One air hose feeds three fingers of a powered glove, and this fitting on the back of the hand divides it. From behind comes a polyurethane hose, 8 mm outside and 5 mm inside. Ahead leave three silicone tubes of the same size, side by side, each held by a crimp ring that is 11.2 mm across before crimping; the crimping die needs at least 4 mm between rings. A 10 mm webbing loop ties the hose to the cuff just behind the fitting, which must not slip through it. Air runs at minus 75 to plus 100 kPa, with relief at 130. A snag can pull the hose with 30 N in any direction. Plan for 20,000 a year.

Crimping sets the width. Outlets 16 mm apart leave 4.8 mm between open rings, and the gallery that links them is 41 mm long, far too wide to slip through the loop.

Silicone needs a big barb: 7.5 mm, 50% over the tube's bore. The stiffer hose gets 6 mm, 20% over. The hose's stem stands opposite the middle outlet. A 30 N side pull at its tip bends the 5.2 mm shank with 270 N mm, about 22 MPa, which acetal carries.

It is injection moulded with straight core pins. The arms' bores widen from 2.8 to 3.2 mm outward, and the gallery's from 3.8 to 4.3 mm toward one end, so every pin draws. That end stays open in moulding. A small counterbore there centres a separate cap, and the slightly narrower bore behind it gives an ultrasonic weld 0.2 mm a side to melt.

The model, in CadQuery:

```python
"""Branch. Shares one air hose among middle, ring and little finger."""

import cadquery as cq

HOSE_SPIGOT = [(0, 2.6), (4.5, 2.6), (4.5, 3), (9, 2.35)]  # barb for 8 x 5 polyurethane hose
TUBE_SPIGOT = [(0, 3.3), (3, 3.3), (3, 3.75), (6.5, 2.4)]  # barb for 8 x 5 silicone tube
AIR_BORE, BORE_TAPER = 3, 0.1
BRANCH_PITCH, BRANCH_D, BRANCH_NOSE = 16, 7.5, 4.5  # the pitch leaves 4.8 between open crimp rings for the die
GALLERY_R, GALLERY_TAPER = 1.9, 0.25
CAP_DEPTH = 3
WELD_BITE = 0.2
WELD_LEAD = 0.8
WELD_PLAY = 0.05


def turned(profile):
    """A solid of revolution about x from (x, radius)."""
    return cq.Workplane("XY").polyline(profile).close().revolve(360, (0, 0, 0), (1, 0, 0))


def filled(outside):
    return turned([(outside[0][0], 0), *outside, (outside[-1][0], 0)])


def spigot(shape, start, side):
    """A barbed spigot's outline, in the order of rising x."""
    return [(start + side * x, r) for x, r in shape][::side]


OUTLETS = [(0, k * BRANCH_PITCH, 0) for k in (-1, 0, 1)]
BRANCH_ARM, BRANCH_STEM = ([(0, BRANCH_D / 2 - 0.1), (BRANCH_NOSE, BRANCH_D / 2 - 0.1), *spigot(barb, BRANCH_NOSE, 1)] for barb in (TUBE_SPIGOT, HOSE_SPIGOT))
BRANCH_ARM_BORE, BRANCH_STEM_BORE = ([(0, AIR_BORE / 2 - BORE_TAPER), (arm[-1][0], AIR_BORE / 2 + BORE_TAPER)] for arm in (BRANCH_ARM, BRANCH_STEM))
GALLERY_END = BRANCH_PITCH + BRANCH_D / 2 + 1  # it is cored from beyond the last outlet
GALLERY = [(-BRANCH_PITCH - BRANCH_D / 2 - 0.5, BRANCH_D / 2), (GALLERY_END, BRANCH_D / 2)]
WELD_R = GALLERY_R + GALLERY_TAPER
CAP_R = WELD_R + WELD_BITE
GALLERY_BORE = [(-BRANCH_PITCH - 2.5, GALLERY_R), (GALLERY_END - CAP_DEPTH, WELD_R), (GALLERY_END - WELD_LEAD, WELD_R), (GALLERY_END - WELD_LEAD + WELD_BITE, CAP_R + WELD_PLAY), (GALLERY_END, CAP_R + WELD_PLAY)]


def branch_shape(gallery, arm, stem):
    part = filled(gallery).rotate((0, 0, 0), (0, 0, 1), 90)
    part = part.union(filled(stem).rotate((0, 0, 0), (0, 0, 1), 180))
    for outlet in OUTLETS:
        part = part.union(filled(arm).translate(outlet))
    return part


outside, bores = branch_shape(GALLERY, BRANCH_ARM, BRANCH_STEM), branch_shape(GALLERY_BORE, BRANCH_ARM_BORE, BRANCH_STEM_BORE)

result = outside.cut(bores)
```
